- Joins a plain 40 mm h7 shaft to eight rolling balls. The shaft has no shoulder or keyway and turns both ways at up to 500 rpm.
- Datums: the axis and the ball plane.
- Balls: 15.081 mm on a 64.5 mm circle, 0.03 mm total radial play. Their cage is 57 mm inside.
- On each side a rubber lip, 54.4 mm across when free, rubs 11.5 mm from the ball plane.
- Further out on each side a steel shield presses on. Its hub is 54.92 mm (+0.03/-0.05) inside and ends 16.7 mm from the ball plane.
- The ring must hold 1.5 kN along the shaft and carry 4 kN across it, and must be freed with hand tools.
- Room along the shaft: 30 mm in front of the ball plane, 40 behind.
- 50,000 a year, in dusty machines.

Two M10 × 1.25 set screws, 120 degrees apart, lock the shaft in either direction. They decide the ring's length. Their holes start 18 mm behind the ball plane, 1.3 clear of the shield's hub, and leave 5 mm of steel to the end, so the ring reaches 33 mm behind and 19 in front.

The outside is 55 mm h6, which gives the shields 0.03 to 0.13 mm of press and the lips a ground land. The wall is 7.5 mm, six thread pitches.

The ball track is 2.8 mm deep, so its shoulders take thrust both ways, and 4.7 mm remains under it. The steel is 100Cr6, turned from annealed tube. Only the track is hardened; the threaded end stays tough, since a hard thread could crack under the screws. Chamfers of 2 mm in the bore and 0.8 outside lead in the shaft, lips and shields.

The part in OpenSCAD (millimetres):

```openscad
// Inner ring.

$fn = 96;

bore = 40;  // slides on an h7 shaft
bore_chamfer = 2;
land_d = 55;
land_chamfer = 0.8;
short_end = 19;
long_end = 33;
ball_d = 15.081;
pitch_d = 64.5;
race_r = 0.52 * ball_d;
radial_play = 0.03;
screw_d = 10;
screw_z = -23;
screw_angle = -36;
screw_spacing = 120;
screw_angles = [screw_angle, screw_angle + screw_spacing];
inner_race_centre = (pitch_d - ball_d) / 2 - radial_play / 4 + race_r;

// A place on the ring's axis, with its z axis pointing outward.
module radial(angle, z) {
    rotate([0, 0, angle])
        translate([0, 0, z])
            rotate([0, 90, 0])
                children();
}

module section() {
    difference() {
        polygon([
            [bore / 2 + bore_chamfer, -long_end],
            [land_d / 2 - land_chamfer, -long_end],
            [land_d / 2, -long_end + land_chamfer],
            [land_d / 2, short_end - land_chamfer],
            [land_d / 2 - land_chamfer, short_end],
            [bore / 2 + bore_chamfer, short_end],
            [bore / 2, short_end - bore_chamfer],
            [bore / 2, -long_end + bore_chamfer]
        ]);
        translate([inner_race_centre, 0])
            circle(r = race_r);
    }
}

difference() {
    rotate_extrude()
        section();
    for (angle = screw_angles)
        radial(angle, screw_z)
            cylinder(d = screw_d, h = land_d);
}
```
